A ring of rails crowns the cargo box. This piece fills the left side between the lock and the rear corner. Coordinates: y along the robot, depth behind the left face, z from the floor.

The lock ends at y 96 and the corner begins at y 245. Each pushes a 24 mm plug into your part, filling depth 3.5 to 20.3 and z 494.7 to 513.3, held by a 3.5 mm tapping screw from inside, 12 mm from the end at z 499.5. A post, tapped M5, stands underneath at y 205, depth 12, top at z 492. Its screw has a 9.5 mm head and must go in from above. The lid's underside is at z 516.5.

The cargo liner's flange, from depth 23.5 inward, needs support at z 509.5; the gasket presses it with 6 N here. The ring's other straights, 1.4 m per robot, have the same neighbours in section. 100 robots a year.

With 1.5 m of ring per robot sharing one section, 150 m a year, a 6063 extrusion is the natural choice. This piece is sawn to 149 mm, drilled and anodised.

The section is a hollow box, 22 mm deep, from z 492 to 515, so the lid clears it by 1.5 mm. Its inside leaves the plugs 0.2 mm on each side. Walls are 1.5 mm; the floor is 2.5 mm because the post's screw clamps it. That screw drops through a 10.5 mm hole in the top and seats over a 5.5 mm hole in the floor.

A ledge 1.5 mm thick reaches inward to depth 34 with its top at z 509.5, and carries 10.5 mm of the liner's flange. Even with all 6 N at its tip it sees 6 × 12/56 mm³ = 1.3 MPa. Two 4 mm holes in the back wall take the plug screws. A shallow groove runs along the face.

The part in OpenSCAD (millimetres):

```openscad
// Short lock rail. X runs along the robot (the brief's y), Y is the depth behind the left face, Z the height above the floor.

$fn = 96;
eps = 0.01;

HALF_L = 290;
CORNER_R = 45;
FLAT_Y = HALF_L - CORNER_R;  // half length of the flat face
RAIL_Z = 492;
RAIL_TOP = 515;
CLEAR_5 = 5.5;  // clearance hole, ISO 273
GROOVE_D = 1.8;
WEB = 1.5;
SIDE_POST_Y = 205;
SIDE_POST_DEPTH = 12;
RAIL_MID = (RAIL_Z + RAIL_TOP) / 2;
RAIL_GROOVE_H = 3.5;
RAIL_EDGE = 0.8;
RAIL_DEPTH = 22;
RAIL_FLOOR = 2.5;
LEDGE_DEPTH = 34;
LEDGE_TOP = 509.5;
ACCESS_D = 10.5;
SPIGOT_L = 24;
SPIGOT_SCREW_D = 4;
SPIGOT_SCREW_Z = 499.5;
LOCK_Y = 66;
LOCK_L = 60;

ends = [LOCK_Y + LOCK_L / 2, FLAT_Y];
spigot_screws = [ends[0] + SPIGOT_L / 2, ends[1] - SPIGOT_L / 2];

// A rectangle between two pairs of limits.
module span(x0, x1, y0, y1) {
    translate([x0, y0]) square([x1 - x0, y1 - y0]);
}

module rail_section() {
    difference() {
        union() {
            difference() {
                offset(r = RAIL_EDGE) offset(delta = -RAIL_EDGE)
                    span(0, RAIL_DEPTH, RAIL_Z, RAIL_TOP);
                span(WEB, RAIL_DEPTH - WEB, RAIL_Z + RAIL_FLOOR, RAIL_TOP - WEB);
            }
            span(RAIL_DEPTH - WEB / 2, LEDGE_DEPTH, LEDGE_TOP - WEB, LEDGE_TOP);
            span(0, GROOVE_D + WEB, RAIL_MID - RAIL_GROOVE_H / 2 - WEB, RAIL_MID + RAIL_GROOVE_H / 2 + WEB);
        }
        span(-eps, GROOVE_D, RAIL_MID - RAIL_GROOVE_H / 2, RAIL_MID + RAIL_GROOVE_H / 2);
    }
}

module rail_holes() {
    translate([SIDE_POST_Y, SIDE_POST_DEPTH, RAIL_TOP - WEB - eps])
        cylinder(d = ACCESS_D, h = WEB + 2 * eps);
    translate([SIDE_POST_Y, SIDE_POST_DEPTH, RAIL_Z - eps])
        cylinder(d = CLEAR_5, h = RAIL_FLOOR + 2 * eps);
    for (x = spigot_screws)
        translate([x, RAIL_DEPTH + eps, SPIGOT_SCREW_Z])
            rotate([90, 0, 0])
                cylinder(d = SPIGOT_SCREW_D, h = WEB + 2 * eps);
}

difference() {
    translate([ends[0], 0, 0])
        rotate([90, 0, 90])
            linear_extrude(height = ends[1] - ends[0])
                rail_section();
    rail_holes();
}
```
